- Stiffens one side of a payload bay, so that the removable skin carries no shear.
- Datum: the middle of the bay's side, x forward, z up, y outward from the hull's axis.
- Two lengthwise beams, 80 mm square, fill y = 758 to 838. Their facing sides lie at z = ±370.
- End frames: inner faces at x = ±598.
- Inboard of y = 758 belongs to the payload.
- Worst load: 9 kN of vertical shear on this side, when the tail hangs from the bay with its slings slack. It may come either way.
- Hands and tools reach the payload through this side, so cover little of it.
- Sea water.
- 6 a year.

A full web would carry the shear but shut the side, so a single diagonal does the work. It is laser-cut from 12 mm 5052 and lies flush with the beams' inner faces, out of the payload's room.

The strip runs from the lower beam forward to the upper beam aft. Each foot is 170 mm long, which makes the strip 102 mm wide across its length. Its feet stop 20 mm short of the frames, which leaves room to weld.

The force along it is 9 kN x 1,233 / 740 = 15 kN, or 12 MPa. Buckling decides instead: with both feet held by their welds, a 102 x 12 mm strip of this length buckles at about 26 kN. If the feet gave way a little, that margin would shrink, so this load case should be proved in a lift test.

The model, in build123d:

```python
"""Module brace, drawn flat about the middle of the bay's side: x runs forward, y up (the brief's z), and z through the plate's thickness."""

from build123d import *

X_NOSE, X_FORE, X_AFT, X_TAIL = 3500, 1900, -2180, -3400  # faces between the sections
SECTIONS = {"Fore": (X_FORE, X_NOSE), "Mid": (X_AFT, X_FORE), "Aft": (X_TAIL, X_AFT)}
PLATE = 12
BEAM = 80
SIDE_BEAM_Z = 410
BRACE_FOOT = {"Fore": 400, "Aft": 170}


def outline(points, radius=0):
    with BuildSketch() as shape:
        with BuildLine():
            Polyline(*points, close=True)
        make_face()
        if radius:
            fillet(shape.vertices(), radius)
    return shape.sketch if shape.sketch.faces()[0].normal_at().Z > 0 else -shape.sketch.faces()[0]


def span(section):
    return SECTIONS[section][1] - SECTIONS[section][0]


section = "Aft"

x, z, foot = span(section) / 2 - 32, SIDE_BEAM_Z - BEAM / 2, BRACE_FOOT[section]
with BuildPart() as brace:
    extrude(outline([(x - foot, -z), (x, -z), (foot - x, z), (-x, z)]), PLATE)

result = brace.part
```
